- Balances a shaker platform that is swung round a circle of 1.5 mm radius by a crank. It turns with the crank, at up to 1,500 rpm.
- With a tall block and full tubes 1.43 kg are in orbit, or 2.15 kg mm. A low block gives about 1.5 kg mm. The same weight must serve both, without adjustment.
- Seat: a round collar on the crank, 13.96 mm in diameter and 6 mm high. It has a flat 6 mm from the axis, facing the side of the throw.
- The weight is fitted from above, over a shoulder that reaches 6.75 mm from the axis.
- Room: 8 mm in height between the fixed frame and the platform, with the collar in the middle. The motor's bracket can come within 42.7 mm of the axis.
- Indoors, dry; some dew or spilled liquid may reach it.
- 3,000 machines a year, one in each.

One fixed weight has to lie between 1.5 and 2.15 kg mm. A half disc puts its mass far out on one side. With a radius of 40 mm and a thickness of 6 mm it gives 2/3 x 40³ x 6 x 7.85e-6 = 2.01 kg mm. The half of the hub on the light side takes off 2/3 x 12³ x 6 x 7.85e-6 = 0.05 kg mm, so 1.96 kg mm remain. At 1,500 rpm this leaves about 5 N unbalanced with full tubes and 11 N with a low block.

The 6 mm match the collar and leave 1 mm above and below. The radius stays 2.7 mm clear of the motor's bracket.

Being flat, the part is laser cut from S235 plate, with no press tool. The bore is cut small and reamed to 14 mm, and the steel is zinc plated against damp.

A hub of 12 mm radius closes the ring round the collar. Its 5 mm wall on the light side is tapped for an M3 set screw, which bears on the flat. The weight pulls the other way, so at speed it presses the screw harder onto the flat.

The part in OpenSCAD (millimetres):

```openscad
// Counterweight.

$fn = 192;

COLLAR_D = 14;
SET_D = 3;
// 1.96 kg mm, between a low block (1.5) and a tall one with full tubes (2.15)
WEIGHT_R = 40;
WEIGHT_T = 6;
WEIGHT_HUB = 12;
FILLET_R = 3;
eps = 0.01;

module half_disc() {
    intersection() {
        circle(WEIGHT_R);
        translate([-WEIGHT_R, -WEIGHT_R]) square([2 * WEIGHT_R, WEIGHT_R]);
    }
}

module plan() {
    difference() {
        // round the corners where the hub meets the straight edge
        offset(r = -FILLET_R) offset(delta = FILLET_R) union() {
            // round the outer tips
            offset(r = FILLET_R) offset(delta = -FILLET_R) half_disc();
            circle(WEIGHT_HUB);
        }
        circle(d = COLLAR_D);
    }
}

module weight() {
    difference() {
        linear_extrude(WEIGHT_T) plan();
        // set screw, through the hub's wall on +y
        translate([0, 0, WEIGHT_T / 2])
            rotate([-90, 0, 0])
                cylinder(d = SET_D, h = WEIGHT_HUB + eps);
    }
}

weight();
```
